The white face half of a robot's head, seen closely by every visitor. Measure from the head's centre on the plane where it meets the rear half.

- Outline at that plane: 347 × 241 mm, well rounded; the face lies 65 mm ahead.
- Cover glass: 304 × 194 × 2 mm, on 0.8 mm tape, flush with the face.
- Display behind it: frame 229 × 149 mm, centred 4 mm up.
- Two camera lenses, 8 mm across, 25 mm to each side and 81 mm down.
- Neck: 78 mm wide, needs 2 mm of room each side, and takes up the underside to 26 mm ahead of the plane.
- Two microphones under the crown, 21 mm to each side and 21 mm ahead.
- Leave 0.25 mm at the joint.
- 200 a year, with little money for tools.

At 200 a year and with cheap tools, this is a shell vacuum-formed from ABS, 3 mm thick, then routed and painted. The flanks lean in by nearly 4 degrees or more from the joint, so it leaves the tool.

The glass sits in a rebate 2.8 mm deep, the sum of glass and tape. A hot sheet does not follow a sharp step, so the rebate's edge is a 45 degree bevel, starting 0.5 mm outside the glass. The wall keeps its thickness behind it.

Two windows are routed in the rebate's floor: 231 × 151 mm for the display, 1 mm larger all round, and 64 × 11 mm for both lenses. A 4 mm bar remains between them, and the rest of the floor carries the tape.

The neck opening is 82 mm wide with 9 mm corners and runs out at the joint, so the shell goes on from the front. Two 3 mm holes in the crown let sound reach the microphones.

CAD program (build123d, mm):

```python
"""Head front shell. The origin is on the floor under the neck's axis, with -y forward and z up; the head's centre on the joint plane is at (0, -20, 1401)."""

import math
from bisect import bisect
from functools import cache
from itertools import accumulate
from build123d import *

THIN_WALL = 3  # of the head's shells
SEAM = 0.25  # each shell stops this short of its parting plane
DRAFT = 3
SHOULDER_TOP_Z = 1256
NECK_RIM_Z = 1258
SHOULDER_ROUND = 34
NECK_D, NECK_GAP = 78, 2
WINDOW_R = 3.5
HEAD_Z = 1401
HEAD_SEAM_Y = -20
FACE_Y = -85
HEAD_FRONT_ROWS = [(-14, 174.5, 121.5, 3), (0, 173.5, 120.5, 3), (20, 172, 119, 3), (38, 170, 116.5, 3), (52, 167, 112.5, 3), (61, 162.5, 107.5, 3.1), (64, 159.5, 104.5, 3.1), (65, 156, 101, 3.1)]
HEAD_REAR_ROWS = [(-14, 174.5, 121.5, 3), (0, 173.5, 120.5, 3), (25, 171, 118.5, 3), (55, 165, 114, 2.9), (85, 153, 106, 2.8), (108, 134, 93, 2.8), (122, 112, 77, 2.8), (127, 97, 66, 2.8), (128, 86, 58, 2.8)]
VISOR, VISOR_FULL, VISOR_T = (304, 194), 3.1, 2
TAPE_T = 0.8
REBATE = VISOR_T + TAPE_T
FACE_Z = 1405
FACE_LENS_X = 25
FACE_LENS_Z = 1320
NECK_SLOT_Y, NECK_SLOT_R = (-46, 56), 9
MIC_AT_Y = HEAD_SEAM_Y
MIC_RING = 60
MIC_HOLE = 3
FACE_DISPLAY = (229, 149)
FRONT_VIEW = Plane.XZ  # sketch x is x, sketch y is the height, the normal points forward
sin, cos, tan = (lambda degrees, f=f: f(math.radians(degrees)) for f in (math.sin, math.cos, math.tan))


def polar(radius, angle):
    return radius * cos(angle), radius * sin(angle)


def bolt_circle(diameter):
    return [polar(diameter / 2, angle) for angle in (45, 135, 225, 315)]


def mid(pair):
    return (pair[0] + pair[1]) / 2


def span(pair):
    return pair[1] - pair[0]


def grown(pair, by):
    return pair[0] - by, pair[1] + by


def about(centre, size):
    return [(c - s / 2, c + s / 2) for c, s in zip(centre, size)]


def oval_radius(angle, fullness, open_below=False):
    """Radius of the unit superellipse; open below, its flanks run straight on."""
    return (abs(cos(angle)) ** fullness + (max(sin(angle), 0) if open_below else abs(sin(angle))) ** fullness) ** (-1 / fullness)


def oval(width, height, fullness):
    points = [(width / 2 * oval_radius(a, fullness) * cos(a), height / 2 * oval_radius(a, fullness) * sin(a)) for a in range(0, 360, 10)]
    return Face(Wire([Edge.make_spline([Vector(*p) for p in points], periodic=True)]))


def solve(value, wanted, low, high):
    """Where a function that rises from low to high has the wanted value."""
    for _ in range(40):
        low, high = ((low + high) / 2, high) if value((low + high) / 2) < wanted else (low, (low + high) / 2)
    return low


class Skin:
    """A smooth outer surface through rows (station along z, half size in x, half size in y, fullness) in a plane's axes; middle gives its x along z.
    It is lofted through sections a step apart, which crowd toward its end. A half skin lies on the +y side, and its flanks and top lean in from the seam by the draft."""

    def __init__(self, rows, plane, step, crowd=0, half=False, middle=lambda z: 0):
        self.rows, self.plane, self.crowd, self.half, self.middle = rows, plane, crowd, half, middle
        steps = [math.hypot(b[0] - a[0], b[1] - a[1], 0 if half else b[2] - a[2]) for a, b in zip(self.rows, self.rows[1:])]
        rates = [[(v - u) / h for u, v in zip(a, b)] for a, b, h in zip(self.rows, self.rows[1:], steps)]
        self.slopes = [rates[0], *([2 * p * q / (p + q) if p * q > 0 else 0 for p, q in zip(a, b)] for a, b in zip(rates, rates[1:])), rates[-1]]
        self.runs = [0, *accumulate(steps)]
        self.count = round(self.runs[-1] / step)

    def row(self, run):
        k = min(max(bisect(self.runs, run) - 1, 0), len(self.runs) - 2)
        h = self.runs[k + 1] - self.runs[k]
        t = (run - self.runs[k]) / h
        return [(1 + 2 * t) * (1 - t) ** 2 * a + t * (1 - t) ** 2 * h * p + t * t * (3 - 2 * t) * b + t * t * (t - 1) * h * q
                for a, b, p, q in zip(self.rows[k], self.rows[k + 1], self.slopes[k], self.slopes[k + 1])]

    def point(self, run, angle):
        z, a, b, fullness = self.row(run)
        r = oval_radius(angle, fullness, self.half)
        x, y = r * cos(angle), r * sin(angle)
        return Vector(self.middle(z) + x * (a - self.half * tan(DRAFT) * b * y * (1 - y)), b * y, z)

    def normal(self, run, angle):
        return (self.point(run, angle + 0.1) - self.point(run, angle - 0.1)).cross(self.point(run + 0.1, angle) - self.point(run - 0.1, angle)).normalized()

    def run_at(self, station):
        return solve(lambda r: self.row(r)[0], station, 0, self.runs[-1])

    def seat(self, station, x=None, y=None, side=1):
        """The tangent plane at a station and a given x, or a given y on one side; its normal points out, its x runs round the section."""
        run = self.run_at(station)
        angle = solve(lambda a: self.point(run, a).X, x, 180, 0) if y is None else solve(lambda a: self.point(run, a).Y, y, 90 - side * 99, 90)
        along = self.point(run, angle - 0.1) - self.point(run, angle + 0.1)
        return Plane(self.plane.location * Plane(self.point(run, angle), along, self.normal(run, angle)).location)

    def section(self, run, inset, flat=True):
        angles = range(-10, 191, 10) if self.half else range(0, 360, 15)
        points = [self.point(run, a) - self.normal(run, a) * inset for a in angles]
        if flat:
            level = sum(p.Z for p in points) / len(points)
            points = [Vector(p.X, p.Y, level) for p in points]
        drop = self.half * tan(DRAFT) * max(0, 1 - (SHOULDER_TOP_Z - self.row(run)[0]) / (2 * SHOULDER_ROUND)) ** 2
        points = [self.plane.from_local_coords(p - Vector(0, 0, drop * p.Y)) for p in points]
        curve = Edge.make_spline(points, periodic=not self.half, parameters=list(range(len(points) + (not self.half))))
        return Wire([curve, Edge.make_line(points[-1], points[0])] if self.half else [curve])

    @cache
    def solid(self, inset=0):
        """All that lies deeper than inset under the surface."""
        parts = [k / self.count for k in range(self.count + 1)]
        return Solid.make_loft([self.section(self.runs[-1] * (part + self.crowd * part * (1 - part)), inset, part in (0, 1)) for part in parts])


HEAD_FRONT = Skin(HEAD_FRONT_ROWS, Plane((0, HEAD_SEAM_Y, HEAD_Z), (1, 0, 0), (0, -1, 0)), step=4, crowd=0.6)


def window(x, z, radius=WINDOW_R):
    """A rounded opening between two pairs of limits, seen from the front."""
    with BuildSketch(mode=Mode.PRIVATE) as opening:
        with Locations((mid(x), mid(z))):
            RectangleRounded(span(x), span(z), radius)
    return opening.sketch


def through(shapes, depth):
    """Prisms from the plane y = 0 through outlines seen from the front; a negative depth reaches back."""
    return [Solid.extrude(FRONT_VIEW * face, (0, -depth, 0)) for shape in shapes for face in shape.faces()]


def bores(seats, depth=12):
    """Drills for (seat, diameter), reaching to both sides of each seat."""
    return [seat.offset(-depth) * Rot(Z=37) * Solid.make_cylinder(d / 2, 2 * depth) for seat, d in seats]


def face_form(inset=0):
    """The head's front, with the bevelled rebate for the visor."""
    grow = inset * (math.sqrt(2) - 1)
    with BuildPart() as form:
        add(HEAD_FRONT.solid(inset))
        for y, more in ((FACE_Y + REBATE + inset, 0.5 + grow), (FACE_Y - 1 + inset, 1.5 + REBATE + grow)):
            with BuildSketch(Plane((0, y, HEAD_Z), (1, 0, 0), (0, -1, 0))):
                add(oval(VISOR[0] + 2 * more, VISOR[1] + 2 * more, VISOR_FULL))
        loft(mode=Mode.SUBTRACT)
    return form.part


def neck_slot():
    return window(grown((0, 0), NECK_D / 2 + NECK_GAP), NECK_SLOT_Y, NECK_SLOT_R)


def face_windows():
    return [window(*about((0, FACE_Z), [s + 2 for s in FACE_DISPLAY])), window(*about((0, FACE_LENS_Z), (2 * FACE_LENS_X + 14, 11)), 5)]


def microphone_places():
    return [(x, MIC_AT_Y + y) for x, y in bolt_circle(MIC_RING)]


def microphone_ports(way):
    """In the crown of the front shell (way -1) or the rear one."""
    return [(Plane((x, y, HEAD_Z + HEAD_REAR_ROWS[2][2])), MIC_HOLE) for x, y in microphone_places() if (y - HEAD_SEAM_Y) * way > 0]


with BuildPart() as shell:
    add(face_form())
    split(bisect_by=Plane.XZ.offset(SEAM - HEAD_SEAM_Y))
    add(face_form(THIN_WALL), mode=Mode.SUBTRACT)
    add(through(face_windows(), 100), mode=Mode.SUBTRACT)
    with BuildSketch(Plane.XY.offset(NECK_RIM_Z)):
        add(neck_slot())
    extrude(amount=50, mode=Mode.SUBTRACT)
    add(bores(microphone_ports(-1)), mode=Mode.SUBTRACT)

result = shell.part
```
